- Upper body of a pool robot: carries pumps, dome and nozzles, and encloses the suction chamber.
- Datum: floor under the centre; x along, z up.
- Tray: rim at z = 62, 394 x 262 mm. The filter's rim, also at z = 62, must be held down all round. Behind each wheel the tray's wall, y = ±108.5 to ±111, rises on into the shell and closes its arch.
- Wheels: radius 60, at x = ±136, z = 60, from y = ±115 outward.
- Pump pod: hangs by four screws at x = -41 and 55, y = ±63, on its face at z = 137. Its lid, 126 x 68 mm about x = 7, rises to z = 163.
- Nozzle collars: radius 39.5, on the axis z = 109, seated at x = -147 and 161. Their spigots, radius 30.8, turn ±40° in 10° steps.
- Dome: on z = 152, screws at x = -34 and 50, y = ±51.
- Side panels: one bonded into a recess 1 mm deep in each fin's outer face, about x = -65 to 83, z = 136 to 174.
- Latches: pivot at y = ±135.5, z = 40; hook on at y = ±129.7, z = 73.3.
- Lifting: 120 N from dome to latches.
- Sun, chlorine, flooded; 40,000 a year.

So many interfaces in one body point to a single injection moulding, and the volume pays for four slides: one at each end for the nozzle socket, one on each side for the arches, the side panel's recess and the fin's vent. The finger recesses open upward and come from the mould's upper half: the groove behind each sill, 1.6 mm deep, would lock a side slide. ASA keeps its surface in sun and chlorine. The skin is 2.5 mm.

A skirt hangs inside from the skin to z = 62. It presses on the filter's rim all round and walls the suction chamber off from the wheel arches, so one rib does both jobs.

Each socket has a radius of 40.3 mm, 0.8 over the collar. Nine notches in the edge of its floor give the steps, and a sector below limits the turn. The arches start at radius 62 and flare outward.

The latch sills slope at 10°, square to the line from the pivot, so that the lifted load doesn't open them. The deck's window clears the pod's lid by 2 mm a side. A 4 mm hole in each fin lets trapped air out.

The part in build123d (millimetres):

```python
"""Shell."""

import math
from bisect import bisect
from functools import cache
from build123d import *

wall = 2.5
seam_z = 62  # shell on tray
deck_z = 152  # dome on shell
half_base, axle_z = 136, 60
well_y, well_r, well_flare = 111, 62, 0.5  # wheel well: its back wall, its radius there, radius gained per mm outward
pump_x, pump_z = 7, 109  # middle of the pump axis; sizes that end in _s run along it from there
pilot_l = 2.8
clear_l = 3.9
boss_l = 7.6
panel_r, panel_lean, panel_x, panel_y, panel_z = 210, 36, 8, 105, 143
panel_recess = 1.0
panel_top = [(-65, 156), (-44, 165), (-16, 172), (17, 174), (46, 169), (67, 162), (83, 153)]
panel_foot = [(78, 136), (58, 140), (33, 145), (7, 146), (-16, 142), (-32, 142), (-50, 148), (-65, 153)]


def flank(x, z):
    """The point (y, z) of the panel's cylinder at x and z."""
    lean = math.radians(panel_lean)
    return panel_y - (z - panel_z) * math.tan(lean) - (panel_r - math.sqrt(panel_r**2 - (x - panel_x) ** 2)) / math.cos(lean), z


shell_rows = [
    (-197, 122, (115, 62), (88, 62), (70, 62), (62, 62), (32, 62), (23, 62), (16, 62), (8, 62), 62),
    (-191, 121, (115, 77), (88, 74), (69, 71), (61, 69), (33, 69), (25, 69), (17, 69), (9, 69), 69),
    (-183, 120, (115, 90), (90, 89), (71, 86), (62, 72), (42, 72), (34, 77), (24, 78), (12, 78), 78),
    (-170, 120, (115, 102), (92, 103), (76, 102), (66, 77), (56, 78), (48, 93), (36, 95), (18, 96), 96),
    (-155, 120, (116, 111), (93, 112), (81, 111), (73, 93), (66, 94), (60, 114), (45, 116), (24, 117), 117),
    (-136, 121, (117, 118), (95, 119), (86, 119), (79, 111), (74, 113), (66, 131), (52, 133), (30, 134), 134),
    (-118, 123, (120, 122), (96, 123), (89, 124), (84, 124), (79, 126), (70, 141), (58, 142), (38, 143), 143),
    (-100, 126, (123, 124), (97, 126), (94, 130), (88, 131), (82, 134), (72, 147), (64, 148), (50, 149), 149),
    (-82, 129, (126, 124), (101, 128), (98, 135), (92, 137), (86, 141), (78, 151), (71, 152), (62, 152), 152),
    (-66, 130, (127, 123), (107, 128), (104, 136), (99, 138), (93, 142), flank(-66, 150), flank(-66, 163), (68, 152), 152),
    (-50, 131, (128, 120), (114, 126), (111, 134), (107, 136), (102, 139), flank(-50, 144), flank(-50, 171), (70, 152), 152),
    (-32, 131, (129, 116), (120, 123), (118, 130), (113, 132), (109, 134), flank(-32, 139), flank(-32, 176), (71, 152), 152),
    (-12, 131, (129, 113), (122, 121), (119, 126), (115, 129), (111, 133), flank(-12, 139), flank(-12, 179), (72, 152), 152),
    (10, 131, (129, 112), (122, 120), (119, 124), (114, 129), (109, 136), flank(10, 143), flank(10, 180), (72, 152), 152),
    (34, 131, (129, 111), (122, 118), (118, 122), (113, 127), (108, 134), flank(34, 142), flank(34, 178), (72, 152), 152),
    (58, 126, (124, 106), (118, 114), (114, 119), (110, 124), (105, 130), flank(58, 136), flank(58, 173), (71, 152), 152),
    (82, 119, (117, 106), (111, 114), (107, 119), (103, 123), (100, 127), flank(82, 132), flank(82, 162), (69, 152), 152),
    (102, 119, (116, 112), (104, 120), (100, 129), (94, 131), (89, 133), (85, 138), (74, 152), (62, 152), 152),
    (122, 119, (116, 117), (100, 120), (95, 127), (90, 128), (86, 129), (82, 133), (73, 144), (48, 147), 147),
    (144, 119, (116, 115), (97, 116), (92, 120), (86, 119), (82, 119), (78, 122), (70, 133), (40, 138), 138),
    (166, 120, (115, 104), (93, 105), (85, 105), (77, 93), (71, 92), (67, 98), (61, 114), (30, 119), 119),
    (183, 120, (115, 90), (90, 89), (74, 86), (66, 73), (54, 73), (49, 77), (42, 86), (20, 88), 88),
    (191, 121, (115, 77), (88, 74), (70, 71), (62, 69), (42, 69), (35, 69), (26, 71), (12, 72), 72),
    (197, 122, (115, 62), (88, 62), (70, 62), (62, 62), (36, 62), (28, 62), (18, 62), (8, 62), 62),
]
shell_blends = (16, 3, 3, 5, 5, 2.5, 5, 3)  # length of the blend on each line
shell_setback = (16, 13, 5, 3, 2, 0.5, 0, 0, 0, 0)  # each line ends so far short of nose and tail
hump_r, hump_root_r, hump_s, hump_root_s = 42.5, 41.5, 157, 80
socket_r, socket_s, socket_hole_r = 40.3, 154, 31.1
deck_window = (130, 72, 8)  # length, width, corner
dome_boss_tops = {-34: 177.5, 50: 179.5}  # x: how far up the boss is cored
dome_screws = [(x, y) for x in dome_boss_tops for y in (-51, 51)]
skirt_half = [(-190, 0), (-190, 30), (-188, 61), (-184, 86), (-176, 106.4), (-68, 106.4), (-28, 124.2), (28, 124.2), (68, 106.4), (176, 106.4), (184, 86), (188, 61), (190, 30), (190, 0)]
skirt_corners, skirt_t, skirt_top = (4, 5, 6, 7, 8, 9), 1.2, 140
fin_vent_z, fin_vent_y, fin_vent_d = 166, 72, 4  # lets the air out of each fin
sill_z, sill_y, recess_y, recess_w = 73.3, 129.2, 125.5, 66  # finger recess behind each latch
sill_mid, sill_lean, sill_lead = 129.7, 10, 30  # the sill lies square to the line from the latch's pivot, so the tray's weight doesn't open the latch
tongue_tip = 6
collar_turn = 40
collar_step = 10
key_w = 4
key_r = 33.5
detent_r = 1.8
detent_depth = 0.6
detent_at = socket_hole_r + detent_depth - detent_r
pod_wall = 3
pod_top = 134
pod_ears = [(x, y) for x in (-48, 48) for y in (-63, 63)]
ALONG_X = Plane.YZ  # a piece's z runs along +x
END_TURNS = (180, 0)  # front, rear


def slope(degrees):
    return math.tan(math.radians(degrees))


def turned(*profile):
    """A body of revolution about z through the points (radius, z)."""
    with BuildPart() as body:
        with BuildSketch(Plane.XZ):
            Polygon(*profile, align=None)
        revolve(axis=Axis.Z)
    return body.part


def post(d, z0, z1, draft=0.75):
    """A round post, d across at z0, that narrows toward z1."""
    return turned((0, z0), (d / 2, z0), (d / 2 - abs(z1 - z0) * slope(draft), z1), (0, z1))


def bore(d, mouth, end, lead=0.4, draft=0.6):
    """A cored hole, d across at its end, with a lead-in at its mouth."""
    way, r = math.copysign(lead, end - mouth), d / 2 + (abs(end - mouth) - lead) * slope(draft)
    return turned((0, mouth), (r + lead, mouth), (r, mouth + way), (d / 2, end), (0, end))


def pilot(d, mouth, end):
    """The hole for a thread-forming screw, d across at its mouth."""
    return bore(d - 2 * abs(end - mouth) * slope(0.55), mouth, end, draft=0.55)


def block(length, width, corner, z0, z1, draft=1.0):
    """A block with round corners, of these sizes at z0, that narrows toward z1."""
    with BuildPart() as body:
        for z, less in ((z0, 0), (z1, abs(z1 - z0) * slope(draft))):
            with BuildSketch(Plane.XY.offset(z)):
                RectangleRounded(length - 2 * less, width - 2 * less, corner - less) if corner else Rectangle(length - 2 * less, width - 2 * less)
        loft(ruled=True)
    return body.part


def eased(knots, values, at):
    """The value at this place on a smooth curve through the given ones that never overshoots them."""
    steps = [b - a for a, b in zip(knots, knots[1:])]
    rates = [(b - a) / h for a, b, h in zip(values, values[1:], steps)]
    slopes = [rates[0], *(2 * p * q / (p + q) if p * q > 0 else 0 for p, q in zip(rates, rates[1:])), rates[-1]]
    k = min(max(bisect(knots, at) - 1, 0), len(steps) - 1)
    t, h = (at - knots[k]) / steps[k], steps[k]
    return (1 + 2 * t) * (1 - t) ** 2 * values[k] + t * (1 - t) ** 2 * h * slopes[k] + t * t * (3 - 2 * t) * values[k + 1] + t * t * (t - 1) * h * slopes[k + 1]


def ribs(rows, base, setback, count):
    """Half sections at even steps along the lines of a skin."""
    lines = [[(r[0], r[1], base) for r in rows], *([(r[0], *r[k]) for r in rows] for k in range(2, len(rows[0]) - 1)), [(r[0], 0, r[-1]) for r in rows]]
    lines = [[Vector(x - back * (x / rows[-1][0]) ** 5, y, z) for x, y, z in line] for line, back in zip(lines, setback)]
    run = [0]
    for k in range(1, len(rows)):
        run.append(run[-1] + sum((line[k] - line[k - 1]).length for line in lines) / len(lines))
    return [[Vector(*(eased(run, [tuple(p)[a] for p in line], run[-1] * i / (count - 1)) for a in range(3))) for line in lines] for i in range(count)]


def inner_ribs(net, depth, base):
    """The same sections, moved inward square to the skin; their ends reach below the base."""
    inner = []
    for i, rib in enumerate(net):
        before, after, row = net[max(i - 1, 0)], net[min(i + 1, len(net) - 1)], []
        for k, p in enumerate(rib):
            along = after[k] - before[k]
            if k == 0:
                inward = Vector(along.Y, -along.X, 0).normalized()
            elif k == len(rib) - 1:
                inward = Vector(along.Z, 0, -along.X).normalized()
            else:
                a, b = (along.cross(leg).normalized() for leg in (p - rib[k - 1], rib[k + 1] - p))
                inward = (a + b) / max(1 + a.dot(b), 0.12)
            q = p + inward * depth
            row.append(Vector(q.X, q.Y, base - depth) if k == 0 or i in (0, len(net) - 1) else q)
        inner.append(row)
    return inner


def rib_wire(rib, blends):
    """One section from sill to sill: straight flanks, a blend on each line and a crowned middle."""
    points = [*rib[:-1], *(Vector(p.X, -p.Y, p.Z) for p in rib[-2::-1])]
    edges, start = [], points[0]
    for k, blend in enumerate((*blends, *blends[::-1]), 1):
        p = points[k]
        a, b = (p + (q - p) * 0.42 * math.tanh(blend / (0.42 * (q - p).length)) for q in (points[k - 1], points[k + 1]))
        middle = (start + a) / 2
        edges += [Edge.make_bezier(start, rib[-1] * 2 - middle if k == len(blends) + 1 else middle, a), Edge.make_bezier(a, p, b)]
        start = b
    return Wire([*edges, Edge.make_bezier(start, (start + points[-1]) / 2, points[-1])])


def hull(rows, base, blends, setback, depth, count):
    """A solid lofted through rows, flat below; with depth, the room inside a wall of that thickness."""
    net = ribs(rows, base, setback, count)
    roof = Shell.make_loft([rib_wire(rib, blends) for rib in (inner_ribs(net, depth, base) if depth else net)])
    rim = [e for e in roof.edges() if all(abs((e @ t).Z - base + depth) < 1e-3 for t in (0, 0.3, 0.5, 1))]
    return Solid(Shell([*roof.faces(), Face(Wire(rim))])).fix()


def moved_in(ring, inset):
    """The points of a clockwise outline, each moved in by inset."""
    moved = []
    for k, p in enumerate(ring):
        a, b = (leg.cross(Vector(0, 0, 1)).normalized() for leg in (p - ring[k - 1], ring[(k + 1) % len(ring)] - p))
        moved.append(p + (a + b) * inset / (1 + a.dot(b)))
    return moved


def plan(half, corners, inset, z):
    """A plan outline, symmetric about y = 0: splines through the points of one half, broken at its corners, and moved in by inset."""
    ring = [Vector(x, y, z) for x, y in half] + [Vector(x, -y, z) for x, y in half[-2:0:-1]]
    moved = moved_in(ring, inset)
    breaks = [*corners, *(len(ring) - k for k in corners[::-1])]
    runs = [(moved * 2)[a : b + 1] for a, b in zip(breaks, [*breaks[1:], breaks[0] + len(ring)])]
    return Wire([Edge.make_spline(run) if len(run) > 2 else Edge.make_line(*run) for run in runs])


@cache
def skin(depth=0):
    return hull(shell_rows, seam_z, shell_blends, shell_setback, depth, 49)


def ends():
    """Places on the pump axis whose z points outward and whose y points up: front, rear."""
    return [Pos(pump_x, 0, pump_z) * Rot(0, 0, turn) * ALONG_X.location for turn in END_TURNS]


def axles():
    """Places on the axles at y = 0 whose z points outward: front near, front far, rear near, rear far."""
    return [Pos(x, 0, axle_z) * Rot(-90 * side, 0, 0) for x in (-half_base, half_base) for side in (-1, 1)]


def well(grow=0, reach=150):
    back = well_y - grow
    return turned((0, back), (well_r + grow * (1 - well_flare), back), (well_r + grow + (reach - well_y) * well_flare, reach), (0, reach))


def panel_cylinder(depth):
    """The cylinder that lies depth under the fin's outer face."""
    lean = math.radians(panel_lean)
    up, out = Vector(0, -math.sin(lean), math.cos(lean)), Vector(0, math.cos(lean), math.sin(lean))
    return Solid.make_cylinder(panel_r - depth, 160, Plane(Vector(panel_x, panel_y, panel_z) - out * panel_r - up * 80, x_dir=-out, z_dir=up))


def panel_outline(shrink):
    points = moved_in([Vector(p) for p in panel_top + panel_foot], shrink)
    top, foot = points[: len(panel_top)], points[len(panel_top) :]
    with BuildSketch(Plane.XZ.offset(-60)) as outline:
        with BuildLine():
            Spline(*top)
            Line(top[-1], foot[0])
            Spline(*foot)
            Line(foot[-1], top[0])
        make_face()
        fillet(outline.vertices().group_by(Axis.X)[-1] + outline.vertices().group_by(Axis.X)[-2], 3 - shrink)
    return outline.sketch


def panel_slab(outline, inner, outer=None):
    """What lies between two depths under the fin's face, within an outline."""
    with BuildPart() as slab:
        extrude(outline, amount=100, dir=(0, 1, 0))
        add(panel_cylinder(inner), mode=Mode.SUBTRACT)
        if outer is not None:
            add(panel_cylinder(outer), mode=Mode.INTERSECT)
    return slab.part


def skirt_plan(inset, z):
    return plan(skirt_half, skirt_corners, inset, z)


def skirt():
    """The shell's inner wall, before the skin trims it."""
    faces = [(z, skirt_t / 2 + (z - seam_z) * slope(0.55)) for z in (seam_z, skirt_top)]
    with BuildPart() as ring:
        for side, mode in ((-1, Mode.ADD), (1, Mode.SUBTRACT)):
            add(Solid.make_loft([skirt_plan(side * half, z) for z, half in faces], ruled=True), mode=mode)
    return ring.part


def fin_vent():
    """Cored from the side through the far fin; the side panel covers its outer end."""
    return Pos(panel_x, 0, fin_vent_z) * Rot(-90, 0, 0) * post(fin_vent_d, fin_vent_y, panel_y, -0.6)


def socket_hole():
    """The hole in a socket's floor: detent notches above, the stop key's sector below."""
    key_angle = collar_turn + math.degrees(math.asin(key_w / 2 / socket_hole_r))
    with BuildPart() as hole:
        with BuildSketch(Plane.XY.offset(socket_s - 5)):
            Circle(key_r + 0.5)
            Polygon((0, 0), (-50 * slope(key_angle), -50), (50 * slope(key_angle), -50), align=None, mode=Mode.INTERSECT)
            Circle(socket_hole_r)
            with PolarLocations(detent_at, 2 * collar_turn // collar_step + 1, 90 - collar_turn, 2 * collar_turn, endpoint=True):
                Circle(detent_r + 0.12)
        extrude(amount=6)
    return hole.part


def socket_backing():
    """Floor and trough of a socket seen from inside: round below, rising with draft above."""
    r, reach = socket_r + wall + 0.4, 60
    with BuildPart() as backing:
        with BuildSketch(Plane((0, 0, socket_s - 2.75), x_dir=(1, 0, 0), z_dir=(0, slope(0.6), 1))):
            with BuildLine():
                ThreePointArc((-r, -1), (0, -r), (r, -1))
                Polyline((r, -1), (r + 1.5, reach), (-r - 1.5, reach), (-r, -1))
            make_face()
        extrude(amount=reach)
    return backing.part


@cache
def make_shell():
    with BuildPart() as room:
        add(skin(wall))
        with Locations(*ends()):
            add(turned((0, hump_root_s), (hump_root_r - wall, hump_root_s), (hump_r - wall, socket_s - 1), (0, socket_s - 1)))
            add(socket_backing(), mode=Mode.SUBTRACT)
        with Locations((0, recess_y + 10, 0), (0, -recess_y - 10, 0)):
            add(block(recess_w + 2 * wall, 20 + 2 * wall, 3 + wall, sill_z - 1.7 - wall, 135, -0.6), mode=Mode.SUBTRACT)
        add(skirt(), mode=Mode.SUBTRACT)
    with BuildPart() as shell:
        add(skin())
        with Locations(*ends()):
            add(turned((0, hump_root_s), (hump_root_r, hump_root_s), (hump_r, hump_s - 0.8), (hump_r - 0.8, hump_s), (0, hump_s)))
            add(turned((0, socket_s), (socket_r, socket_s), (socket_r + 0.6, socket_s + 55), (0, socket_s + 55)), mode=Mode.SUBTRACT)
        add(room.part, mode=Mode.SUBTRACT)
        with Locations(*ends()):
            add(socket_hole(), mode=Mode.SUBTRACT)
        with Locations(*axles()):
            add(well(), mode=Mode.SUBTRACT)
        # Finger recesses, each with a lead-in to its sill and a groove behind it for the latch's barb
        for side in (-1, 1):
            with BuildPart(mode=Mode.SUBTRACT):
                with Locations((0, side * (recess_y + 10), 0)):
                    add(block(recess_w, 20, 3, sill_z - 1.5, 135, -0.6))
                split(bisect_by=Plane((0, side * sill_mid, sill_z), z_dir=(0, -side * slope(sill_lean), 1)), keep=Keep.TOP)
            with Locations((0, side * (recess_y + 0.2 + sill_y) / 2, sill_z)):
                Box(2 * tongue_tip + 4, sill_y - recess_y - 0.2, 3.4, mode=Mode.SUBTRACT)
            with Locations(Location((0, side * sill_mid, sill_z), (-side * sill_lead, 0, 0)) * Pos(0, side * 1, 1)):
                Box(2 * tongue_tip + 2, 4, 2, mode=Mode.SUBTRACT)
        for hollow in (panel_slab(panel_outline(0), panel_recess), fin_vent()):
            add([hollow, mirror(hollow, Plane.XZ, mode=Mode.PRIVATE)], mode=Mode.SUBTRACT)
        # Deck: window for the pod's lid, holes for the dome's screws, bosses for the pod
        with Locations((pump_x, 0, 0)):
            add(block(*deck_window, deck_z - 4, deck_z + 2, -1), mode=Mode.SUBTRACT)
            with Locations(*pod_ears):
                add(post(boss_l + 0.4, deck_z - 1.5, pod_top + pod_wall))
                add(pilot(pilot_l, pod_top + pod_wall, deck_z - wall), mode=Mode.SUBTRACT)
        with Locations(*((x, y, deck_z) for x, y in dome_screws)):
            Cylinder(clear_l / 2, 8, mode=Mode.SUBTRACT)
    return shell.part


result = make_shell()
```
